A spring lever in an oven's door hinge is a 3 mm plate of 450 HB steel. It needs a bearing that keeps it square on its pivot. Sizes are from the outer face of the hinge rail, along the pivot.

- The pivot is a shoulder screw, 8 mm across, its shoulder 16 long, under a 13 mm head.
- The lever plate lies from 2 to 5; its hole is cut to suit.
- A link pulls on the lever in a plane at 8.5, a spring close to the plate.
- Load on the pivot: 500 N with the door open, 1.1 kN when someone leans on it.
- From 7 to 10, a switch feeler rests on the part, 7.0 from the pivot's axis.
- The lever swings 40 degrees, 200 times a day, greased.
- Yearly need: 4,000.

The link pulls 5 mm outside the plate's middle, so a bearing only as long as the plate would tilt. The boss is 15.7 long and spans both planes. It has 0.3 mm of end play on the 16 mm shoulder. The pressure averages 500/(8 x 15.7) = 4 MPa in daily use, low for greased steel, and 9 MPa under the lean; the offset pulls raise it toward the ends.

It is turned from mild steel S235, which can be welded to the hard plate. The outside is 14 mm, because the feeler rests 7.0 from the axis; that leaves a 3 mm wall.

A rim, 18 across and 1.8 thick, lies between rail and lever. The plate seats against it for welding, and it holds the plate 2 mm off the rail with 0.2 mm to run in.

The 8 mm bore is reamed, and again after welding, then plugged while lever and boss are zinc plated together. Plating can leave hydrogen in the 450 HB lever and crack it under load, so within 4 hours the pair is baked, unplugged, at 200 C for 18 hours.

CAD program (CadQuery, mm):

```python
"""Lever boss. z = 0 is the rim's face toward the hinge rail, 0.2 mm off the rail; z points away from the rail."""

import cadquery as cq

BOSS_D = 14
BOSS_RIM = 18
BOSS_STEP = 1.8
BOSS_L = 15.7
STUD_D = 8

result = (
    cq.Workplane("XY")
    .circle(BOSS_RIM / 2)
    .extrude(BOSS_STEP)
    .union(cq.Workplane("XY").circle(BOSS_D / 2).extrude(BOSS_L))
    .cut(cq.Workplane("XY").circle(STUD_D / 2).extrude(BOSS_L))
)
```
